A rotary tray rests on this part, which stays fixed to the cabinet's column. Heights are from the axis of the cross pin that carries it.

- Column: 60 mm ±0.25, with holes for a 12 mm pin. The pin's clip hole is 84.5 mm from its head, and a 2.5 mm washer lies under the clip.
- Play on the column must be taken up once the height is set.
- Thrust bearing, 70 x 95 x 18 mm, with its underside at +28. It needs shielding from chips, and grease once a year.
- A ring of 200 mm diameter turns above the bearing at +46. The tray's hub, 70 mm across, reaches down to +29.5.
- A 12 mm plate lug with a hollow end of 55 mm radius is welded on, its underside at +22.
- Load: 1,800 N down and 11 Nm of twist.
- Workshop air, coolant. 1,000 a year.

Bearing seat and bore must be true to each other, so the collar is turned from hollow bar in S235. Both are finished in one chucking after the lug is welded on, and zinc plating follows.

The pin sets the neck. Washer and clip leave just over 80 mm, so the neck is 80 mm across. Its 9.8 mm wall has enough thread for two M8 set screws at pin height, 90° apart on one side. They draw the collar against the column and take up the play of its 60.4 mm bore.

The head is 110 mm across to fit the lug. It holds a cup of 97 mm, which leaves the bearing 1 mm all round to centre itself. The cup's rim ends 1 mm below the turning ring, so little dirt can enter. The floor is 6 mm thick, and the load meets it only about 1 mm outside the neck. A 4 mm hole in the side lets a grease needle reach the balls.

The model, in FreeCAD:

```python
"""Support collar; z = 0 is its underside, 12 mm below the cross pin's axis."""

import FreeCAD as App
import Part
from FreeCAD import Vector

COLUMN_FIT = 60.4
CHAMFER = 0.5
NECK_D, NECK_H, HEAD_D, COLLAR_H = 80, 34, 110, 57
RECESS_D, RECESS_Z, GREASE_D = 97, 40, 4
CROSS_HOLE, PIN_Z = 12.2, 12  # for an ISO 2341 pin
SCREW_D = 8
SCREW_ANGLES = (135, 225)
BEARING_H = 18


def radial(angle, height):
    """A place on the hub's axis, its z pointing outward."""
    turn = App.Rotation(Vector(0, 0, 1), angle) * App.Rotation(Vector(0, 1, 0), 90)
    return App.Placement(Vector(0, 0, height), turn)


AT_SCREWS = [radial(angle, PIN_Z) for angle in SCREW_ANGLES]
AT_GREASE = radial(-90, RECESS_Z + BEARING_H / 2)  # a grease gun's needle reaches the balls from the front

points = [(COLUMN_FIT / 2, 0), (NECK_D / 2, 0), (NECK_D / 2, NECK_H), (HEAD_D / 2, NECK_H),
          (HEAD_D / 2, COLLAR_H), (RECESS_D / 2, COLLAR_H), (RECESS_D / 2, RECESS_Z),
          (COLUMN_FIT / 2, RECESS_Z)]
profile = Part.makePolygon([Vector(x, 0, z) for x, z in points + points[:1]])
collar = Part.Face(profile).revolve(Vector(0, 0, 0), Vector(0, 0, 1), 360)

rims = [e for e in collar.Edges if isinstance(e.Curve, Part.Circle)
        and (abs(e.CenterOfMass.z) < 0.01 or abs(e.CenterOfMass.z - COLLAR_H) < 0.01)]
collar = collar.makeChamfer(CHAMFER, rims)

cross_hole = Part.makeCylinder(CROSS_HOLE / 2, HEAD_D, Vector(0, 0, -HEAD_D / 2))
collar = collar.cut(cross_hole.transformed(radial(0, PIN_Z).toMatrix()))

screw_hole = Part.makeCylinder(SCREW_D / 2, NECK_D)  # M8, ISO 261
for place in AT_SCREWS:
    collar = collar.cut(screw_hole.transformed(place.toMatrix()))

grease_hole = Part.makeCylinder(GREASE_D / 2, HEAD_D)
collar = collar.cut(grease_hole.transformed(AT_GREASE.toMatrix()))

result = collar
Part.show(result)
```
